- Design the crossbeam that stiffens the cutting head of a remote mower. The head's sheet shell is open below and can't resist twist.
- Datums: the head's pivot axis and the machine's centre plane.
- The shell's flat back is 224.5 mm ahead of the pivot axis and runs from 35 mm below it to 85 mm above. The beam is welded there.
- Two arms, 315 to 325 mm either side of centre, are cut to fit round the beam. So are two lift levers near the centre.
- The right side plate's inner face is 430 mm right of centre.
- On the left, a nut is slipped onto a stud in line with the beam and needs the space beyond 339 mm from centre.
- The chassis nose reaches 153 mm from the pivot axis as the head swings past it.
- Torque between right side plate and levers: 720 N m, when the machine is driven into a wall.
- 200 a year, outdoors.

Twist calls for a closed section, and stock box tube needs only a saw. I choose 80 × 60 × 4 mm in S235, standing 80 mm high against the shell.

The wall's middle line encloses 76 × 56 = 4,256 mm². The shear is 720,000 / (2 × 4,256 × 4) = 21 MPa, so mild steel is ample. Over the 410 mm from levers to side plate it twists about 0.2 degrees.

The chassis sets the depth. With 60 mm the rear face stays 164.5 mm from the pivot axis, about 11 mm clear of the nose. An 80 mm depth would hit it.

The length is 760 mm. The right end butts on the side plate, so that plate's share of the load enters directly. The left end stops 330 mm from centre: 5 mm beyond the arm, for the weld, and 9 mm short of the nut's space.

The part in CadQuery (millimetres):

```python
"""Head tube, drawn about its own middle: x to the rear, y up, its length along z.

On the machine that middle is 194.5 mm ahead of the pivot axis, 22 mm above it and 50 mm right of the centre plane.
"""

import cadquery as cq

FRAME_Y = 310
HEAD_Y = 25
HEAD_W = 810
HEAD_RIGHT = HEAD_Y + HEAD_W / 2
HEAD_TUBE_W = 60
HEAD_TUBE_H = 80
HEAD_TUBE_WALL = 4
HEAD_TUBE_PROUD = 5
ARM_Y = FRAME_Y + 5
ARM_T = 10
HEAD_TUBE_Y = (-ARM_Y - ARM_T - HEAD_TUBE_PROUD, HEAD_RIGHT)  # its ends from the centre plane, right positive: through both arms to the right side plate; its left end is open, and stops short of the space for the stud's nut
width = HEAD_TUBE_W
height = HEAD_TUBE_H
wall = HEAD_TUBE_WALL
length = HEAD_TUBE_Y[1] - HEAD_TUBE_Y[0]

bore = (
    cq.Workplane("XY")
    .box(width - 2 * wall, height - 2 * wall, length)
    .edges("|Z")
    .fillet(wall)
)

tube = (
    cq.Workplane("XY")
    .box(width, height, length)
    .edges("|Z")
    .fillet(2 * wall)
    .cut(bore)
)

result = tube
```
